- Turns the pan shaft of an inspection camera's head.
- Shaft: 20 mm, with a 3 mm key, 6 mm long. Between a circlip and a ball bearing there are 8 mm for this part. Only the bearing's inner ring, 23.8 mm across, may be touched.
- Drive: a pinion of module 0.8 with 17 teeth, 26.8 mm from the shaft's axis. Its teeth cover the 4 mm next to the circlip.
- Torque at the shaft: 0.65 N m rated; a clutch slips at 1.2 N m.
- Zero mark: a magnet 3 × 2 mm, 16 mm from the axis, facing the circlip's side.
- Room: 22 mm radius round the axis.
- Dry gas, slow turning both ways, little grease.
- One per crawler, 200 a year.

Centres of 26.8 mm with a 17-tooth pinion give 50 teeth. The gear is then 41.6 mm across and has 1.2 mm to spare in its room.

Brass C360 turns and hobs cleanly, and at this slow speed it gets by with little grease. Its strength is enough: 1.2 N m / 20 mm = 60 N on a tooth 4 mm wide, under 50 MPa at its root.

The teeth take 4 mm of the length. A 27 mm hub fills the other 4 mm up to the bearing, so the key has its full length in the bore. The last 0.6 mm of the hub is reduced to 23.6 mm, so it presses on the inner ring alone.

The magnet's pocket is 2 mm deep, half the gear's thickness. At 16 mm radius it lies between hub and teeth, with 1.4 mm left under the tooth roots.

The model, in CadQuery:

```python
"""Pan gear, built on the shaft's axis: the circlip's side lies at z = 12, the bearing's at z = 20."""

import math
import cadquery as cq

KEYWAY = {3: (1.8, 1.4), 4: (2.5, 1.8), 5: (3, 2.3)}  # DIN 6885: depth in shaft and hub
B6804 = (20, 32, 7)
FINE_BACKLASH = 0.06
CARRIER_BACK = 20
ROLL_M = 0.8
ROLL_TEETH = 50
ROLL_GEAR_X = 12
ROLL_GEAR_W = 4
MAGNET = (3, 2)
MAGNET_R = 16


def level(z):
    return cq.Workplane("XY", origin=(0, 0, z))


def polar(r, degrees):
    return r * math.cos(math.radians(degrees)), r * math.sin(math.radians(degrees))


def bored(start, diameter, end, lead):
    """A bore about z, with a chamfer at both ends."""
    r = diameter / 2
    return (
        cq.Workplane("XZ")
        .polyline([
            (0, start),
            (r + lead, start),
            (r, start + lead),
            (r, end - lead),
            (r + lead, end),
            (0, end),
        ])
        .close()
        .revolve(360, (0, 0, 0), (0, 1, 0))
    )


def hub_keyway(bore, width):
    return cq.Workplane("XY").box(bore / 2 + KEYWAY[width][1], width, 400, centered=(False, True, True))


def flank(module, count, backlash):
    """Radius and half angle at the root, foot, middle and tip of a 20 degree involute tooth."""
    pitch, involute = module * count / 2, lambda a: math.tan(a) - a
    base, root, tip = pitch * math.cos(math.radians(20)), pitch - 1.25 * module, pitch + module
    foot = max(base, root + 0.1 * module)
    half = lambda r: (math.pi / 2 - backlash / module) / count + involute(math.radians(20)) - involute(math.acos(min(base / r, 1)))
    return [(r, math.degrees(half(r))) for r in (root, foot, (foot + tip) / 2, tip)]


def teeth(plane, module, count, backlash):
    """The outline of a spur gear, with a tooth on +x."""
    root, foot, middle, tip = flank(module, count, backlash)
    outline = plane.moveTo(*polar(root[0], -root[1]))
    for k in range(count):
        on = lambda p, s, k=k: polar(p[0], 360 * k / count + s * p[1])
        outline = (
            outline.lineTo(*on(foot, -1))
            .threePointArc(on(middle, -1), on(tip, -1))
            .threePointArc(on(tip, 0), on(tip, 1))
            .threePointArc(on(middle, 1), on(foot, 1))
            .lineTo(*on(root, 1))
        )
        if k < count - 1:
            outline = outline.lineTo(*on(root, -1, k + 1))
    return outline.close()


hub = (
    level(ROLL_GEAR_X)
    .circle(13.5)
    .extrude(CARRIER_BACK - 0.6 - ROLL_GEAR_X)
    .union(level(ROLL_GEAR_X).circle(11.8).extrude(CARRIER_BACK - ROLL_GEAR_X))
)
magnet = level(ROLL_GEAR_X).center(MAGNET_R, 0).circle((MAGNET[0] + 0.1) / 2).extrude(MAGNET[1])

gear = (
    teeth(level(ROLL_GEAR_X), ROLL_M, ROLL_TEETH, FINE_BACKLASH)
    .extrude(ROLL_GEAR_W)
    .union(hub)
    .cut(bored(ROLL_GEAR_X, B6804[0], CARRIER_BACK, 0.3))
    .cut(hub_keyway(B6804[0], 3))
    .cut(magnet)
)

result = gear
```
